Design the hinge pin on which two neighbouring jaws of a screw-feeding chuck swing, each by up to 6°, 30 times a minute. Along its axis from one end, the pin crosses a 5 mm cheek, a 7 mm jaw slot, a 3 mm web, a second 7 mm slot and another 5 mm cheek, all bored 3.5 H7 like the jaws. Outside each cheek is a flat-floored notch 7 mm wide, and nothing may stand more than 4 mm above its floor. A knock on a jaw can load the pin with up to 590 N across its axis. The pin must not creep out, yet it must draw out from either side with hand keys, so that one jaw can be changed while the other stays on. It runs greased, indoors; 400 are needed a year.

A knock of 590 N in the middle of a 7 mm span gives about 1,030 N mm, or 250 MPa in a 3.48 mm pin. Hardened steel carries that, so wear and retention decide the design. I turn it from 16MnCr5 rod, case-harden it where the jaws run and grind it to 3.48 mm, which leaves 0.02 mm of play.

Each end is tapped M2.5 for a button head screw with washers, which clamps the pin to the notch floors. Taking out one screw frees the pin to be drawn from the other side. The pin is 26.8 mm long, 0.2 short of the floors, so the screws can pull it tight.

Behind the tapered ends, the wall round the thread is only 0.49 mm thick, with 4.6 mm² of section. At 0.3 N m a screw pulls with about 600 N, so the wall sees 130 MPa. Tapers 0.7 mm long at both ends draw the bores into line as the pin goes in.

The part in CadQuery (millimetres):

```python
"""Pivot pin."""

import cadquery as cq

PIVOT_BORE_D = 3.5  # H7 in body and jaws, ground after hardening
NOTCH_Y = 13.5
PIN_PLAY = 0.02
PIN_D = PIVOT_BORE_D - PIN_PLAY
PIN_SHORT = 0.2  # of the floors, so that the screws can draw it tight
PIN_L = 2 * NOTCH_Y - PIN_SHORT
PIN_LEAD, PIN_LEAD_L = 0.2, 0.7  # its tapered ends draw the bores into line
PIN_THREAD_L, PIN_CORE_D, PIN_CORE_L, PIN_SINK_D = 3.8, 2.05, 4.6, 2.7  # M2.5 in each end; the wall round it has more section than the screw
KEEPER_D = 2.5


pin = (
    cq.Workplane("XZ")
    .polyline([(0, 0), (PIN_D / 2 - PIN_LEAD, 0), (PIN_D / 2, PIN_LEAD_L), (PIN_D / 2, PIN_L - PIN_LEAD_L),
               (PIN_D / 2 - PIN_LEAD, PIN_L), (0, PIN_L)])
    .close()
    .revolve(360, (0, 0), (0, 1))
)
for end in (">Z", "<Z"):
    pin = (
        pin.faces(end).workplane()
        .cskHole(KEEPER_D, PIN_SINK_D, 90, PIN_THREAD_L)
        .faces(end).workplane()
        .hole(PIN_CORE_D, PIN_CORE_L)
    )

result = pin
```
